- Carries a cabinet door's hinge pin from the post behind it; two per door, on two doors. 800 a year.
- Datum: the door's hinged edge (along) and outer face (in).
- Door: sheet 1.52, its hinged edge folded 20 in. It opens 90° outward about an axis 7.5 along and 7.5 in.
- Pin: 5 × 20. Its grooved half is held here; its plain end turns in a lug on the door and needs 7.
- Post: steel tube, outer face 25 in. The flank facing away from the hinged edge is 48.3 along; on the slimmer post it is 25.4 deep with a wall of 2.
- Load: a 10 kg door, 909 wide, hinges 510 apart, with 100 N leaning on its free edge. Each pin is pulled sideways by (98 × 447 + 100 × 902) / 510 = 260 N; the lower arm carries 198 N down.
- Dry room.

The arm must reach round the post without blocking the door's own folded edge. When the door stands open, that edge lies 13.5 to 15 in, between arm and post. The long leg therefore fills only 2 to 13, which leaves 0.5 on either side.

The eye is rounded at 5.4. The door's sheet passes 6.0 from the pin's axis, and a square corner would reach 7.8 and jam.

A foot 8 thick lies on the post's flank with two M4 screws, 9 apart. The arm is weakest at the first screw hole, which lies 44.8 along and 25.7 in from the pin. The pull turns with the door, and at about 60° open it has the whole distance of 51.6 as its lever: 260 × 51.6 N·mm over 87 mm³ gives 154 MPa. The lower arm's twist, 198 × 44.8 N·mm, adds about 50 MPa of shear; S235 bears 235.

It is laser-cut from 12.7 plate, which holds the pin over 12.7 and leaves 7.3 for the lug. The pin's hole is reamed to 5, the screw holes are drilled through the foot, and the arm is zinc-plated.

CAD program (OpenSCAD, mm):

```openscad
// Side hinge arm.

$fn = 96;

TUBE = 50.8;
SLIM = 25.4;
BAR_T = 12.7;
HALF = 325;
SEAM = 2.5;
FRAME_X = 300;
PIVOT = 7.5;
HINGE_ARM_W = 11;
HINGE_FOOT_T = 8;
CLEARANCE = 4.5; // M4

// The faces of the post that carries the door
frame_y = HALF - FRAME_X;
post_x = TUBE - SEAM;

near = PIVOT - HINGE_ARM_W / 2;
far = PIVOT + HINGE_ARM_W / 2;
back = post_x + HINGE_FOOT_T;
end = frame_y + SLIM;
eye = HINGE_ARM_W / 2 - 0.1;
corner_r = 4;
inner_r = 3;
eps = 0.01;

module arm_profile() {
    // Arm, from the eye to the corner
    hull() {
        for (y = [near + eye, far - eye])
            translate([near + eye, y]) circle(eye);
        translate([back - corner_r, near + corner_r]) circle(corner_r);
        translate([post_x, far - 1]) square([HINGE_FOOT_T, 1]);
    }

    // Foot, along the post
    translate([post_x, far - 1]) square([HINGE_FOOT_T, end - far + 1]);

    // Fillet between arm and foot
    difference() {
        translate([post_x - inner_r, far - eps])
            square([inner_r + eps, inner_r + eps]);
        translate([post_x - inner_r, far + inner_r]) circle(inner_r);
    }
}

// Reaches round the post into the door's corner.
module hinge_arm() {
    difference() {
        linear_extrude(BAR_T) arm_profile();

        translate([PIVOT, PIVOT, -eps])
            cylinder(d = 5, h = BAR_T + 2 * eps);

        // Clearance holes for the hinge screws
        for (s = [-1, 1])
            translate([post_x - eps, frame_y + SLIM / 2 + s * 4.5, BAR_T / 2])
                rotate([0, 90, 0])
                    cylinder(d = CLEARANCE, h = HINGE_FOOT_T + 2 * eps);
    }
}

hinge_arm();
```
